- The wheel that a servo's motor drives. Datum: its underside, z up; mm.
- Motor pinion: brass, 8 teeth, module 0.3, 20°, profile shift +0.55, axis 8.4 away, teeth from z −0.9 to 1.4. Ratio 48:8. It brings 19 mN·m, a tooth force of 16 N.
- Speed up to 5,330 rpm, greased.
- Sits in a round well of 15.1 whose floor is at z −0.3. Another gear passes above at z 1.6.
- Turns a hardened pinion whose stub enters from above and ends at z 0: 1.2 long, 12 teeth of module 0.3, shift +0.55, turned down to 3.9, hob fillets at its 3.18 root circle. Torque 0.11 N·m.
- A bush flange 5 across bears on the underside.
- Make 5,000 a year.

With only 16 N at the teeth, height decides the shape: a plain disc 1.2 thick, just as long as the stub it sits on. It leaves 0.4 to the gear above.

The 48 teeth are shifted inward by 0.55, against the pinion's outward shift, so the centre distance stays at 8.4. The tip diameter is 14.67, which clears the well by 0.2 all round.

The hub is a broached copy of the stub's 12 teeth. The round tips are 0.02 tight and centre the wheel; the flanks are size on size and turn it. A 3.4 bore keeps clear of the fillets at the stub's roots, and a small countersink starts the stub straight. The wheel is turned, broached and hobbed in 16MnCr5, then case-hardened for wear at this speed.

The model, in build123d:

```python
"""First wheel."""

import math
from collections import namedtuple
from build123d import *

LEAD_IN, EDGE = 0.3, 0.15  # the countersink's reach inside the stub's rim; how deep each tooth's foot is sunk into the root circle
Gear = namedtuple("Gear", "module teeth shift face cut", defaults=[0])  # cut: pointed tips are turned back by so much of a module
FIRST_WHEEL = Gear(0.3, 48, -0.55, 1.2)
FIRST_PINION = Gear(0.3, 12, 0.55, 2.2, 0.1)
PRESSURE_ANGLE, THINNING = 20, 0.01  # each tooth is thinned for backlash
Stub = namedtuple("Stub", "d bore length")  # a pinion's teeth, turned down to d, key it in its wheel's broached bore
FIRST_STUB = Stub(3.9, 3.4, FIRST_WHEEL.face)
MOUTH_PLAY = 0.05  # a wheel's countersink opens beyond the stub
PRESS = 0.02
DOWN = (Align.CENTER, Align.CENTER, Align.MAX)


def tip_d(gear):
    return gear.module * (gear.teeth + 2 + 2 * gear.shift - 2 * gear.cut)


def tooth_point(gear, radius):
    """The point of a tooth's involute flank at that radius; the tooth stands on +X."""
    pressure, pitch_d = math.radians(PRESSURE_ANGLE), gear.module * gear.teeth
    there = math.acos(min(pitch_d / 2 * math.cos(pressure) / radius, 1))
    thickness = gear.module * (math.pi / 2 + 2 * gear.shift * math.tan(pressure)) - THINNING
    angle = thickness / pitch_d + math.tan(pressure) - pressure - math.tan(there) + there
    return radius * math.cos(angle), radius * math.sin(angle)


def gear_outline(gear):
    root, tip = gear.module * (gear.teeth / 2 + gear.shift - 1.25), tip_d(gear) / 2
    base = gear.module * gear.teeth / 2 * math.cos(math.radians(PRESSURE_ANGLE))
    flank = [tooth_point(gear, base + (tip - base) * share) for share in (0, 0.15, 0.5, 1)]
    with BuildSketch() as tooth:
        with BuildLine():
            Line(tooth_point(gear, root - EDGE), flank[0])
            Spline(flank)
            mirror(about=Plane.XZ)
            ThreePointArc(flank[-1], (tip, 0), (flank[-1][0], -flank[-1][1]))
            x, y = tooth_point(gear, root - EDGE)
            Line((x, y), (x, -y))
        make_face()
    with BuildSketch() as outline:
        Circle(root)
        with PolarLocations(0, gear.teeth):
            add(tooth.sketch)
    return outline.sketch


def socket_outline(pinion, stub):
    """The broach for a pinion's toothed stub: tight by PRESS on the round tips, which centre it, and size on size on the flanks, which key it."""
    with BuildSketch() as outline:
        add(gear_outline(pinion))
        Circle((stub.d - PRESS) / 2, mode=Mode.INTERSECT)
        Circle(stub.bore / 2)
    return outline.sketch


def stub_socket(pinion, stub):
    """What the broach and its countersink take out of a wheel; the cone centres the stub before the teeth meet. Origin: the mouth."""
    with BuildPart() as socket:
        extrude(socket_outline(pinion, stub), -stub.length)
        Cone(stub.d / 2 - LEAD_IN, stub.d / 2 + MOUTH_PLAY, LEAD_IN + MOUTH_PLAY, align=DOWN)
    return socket.part


wheel = FIRST_WHEEL
pinion = FIRST_PINION
stub = FIRST_STUB

with BuildPart() as part:
    extrude(gear_outline(wheel), wheel.face)
    with Locations((0, 0, wheel.face)):
        add(stub_socket(pinion, stub), mode=Mode.SUBTRACT)

result = part.part
```
